This is the upright on the opening edge of a framed cupboard door in a steamy bathroom, where the hand pulls. The door is 18 mm thick and 397 mm high; measured from its opening edge, the top and bottom rails' shoulders are at 50 mm, with tongues 6.3 mm thick and 8.5 mm long at mid-thickness, and a 6 ± 0.2 mm panel reaches to 41.5 mm on the same plane. A knob goes on the front at mid-height, drawn up by an M4 × 25 screw from behind; we make 1,500 doors a year.

One groove does two jobs. Cut along the whole inner edge, 6.5 mm wide and 9 mm deep, it takes the panel and, at each end, a rail's tongue, so no separate mortises are needed. It leaves 5.75 mm of beech on each side, and the glued tongues have 0.2 mm of play.

The piece is 50 mm wide, to meet the rails' shoulders. The knob's hole is on its centreline, 25 mm from the opening edge, with nearly 14 mm of wood between hole and groove. At 4.5 mm it clears the M4 screw, which passes 18 mm of wood and has 7 mm left for the knob's thread. The hole is drilled from both faces so that neither breaks out.

The stile is sawn and grooved. Its outer edge and ends are eased to 1.5 mm for paint and hands; the inner edge stays sharp, to close tight on the rails. The two corners where the outer edge meets the ends are rounded to 1.5 mm across the door's thickness too; otherwise each would keep a sharp edge 15 mm long at the door's free corner, where paint wears through first and a hand catches.

The part in CadQuery (millimetres):

```python
"""Knob stile."""

import cadquery as cq

POST_H = 830
EASE = 1.5  # radius on the edges of planed stock
FLOOR_Z, FLOOR_T = 409, 18  # underside, thickness
BOARD_PLAY = 0.5
GAP = 3
DOOR_T = 18
STILE_W = 50
DOOR_PANEL_T = 6
DOOR_GROOVE, DOOR_GROOVE_W = 9, DOOR_PANEL_T + BOARD_PLAY  # takes the panel and the stub tenons
DOOR_H = POST_H - FLOOR_Z - FLOOR_T - 2 * GAP
KNOB_CLEAR = 4.5


def door_member(length, eased_ends):
    """Along x, outer edge on y = 0, back face on z = 0, grooved for the panel."""
    outer = "|X and <Y"
    groove = cq.Workplane("XY").box(length, DOOR_GROOVE, DOOR_GROOVE_W).translate(
        (0, STILE_W - DOOR_GROOVE / 2, -DOOR_T / 2)
    )
    return (
        cq.Workplane("XY", origin=(0, 0, -DOOR_T))
        .box(length, STILE_W, DOOR_T, centered=(True, False, False))
        .edges("|Y or <Y" if eased_ends else outer)  # <Y takes in the corners across the thickness
        .fillet(EASE)
        .cut(groove)
    )


result = (
    door_member(DOOR_H, True)
    .faces(">Z")
    .workplane(origin=(0, STILE_W / 2, 0))
    .hole(KNOB_CLEAR)
)
```
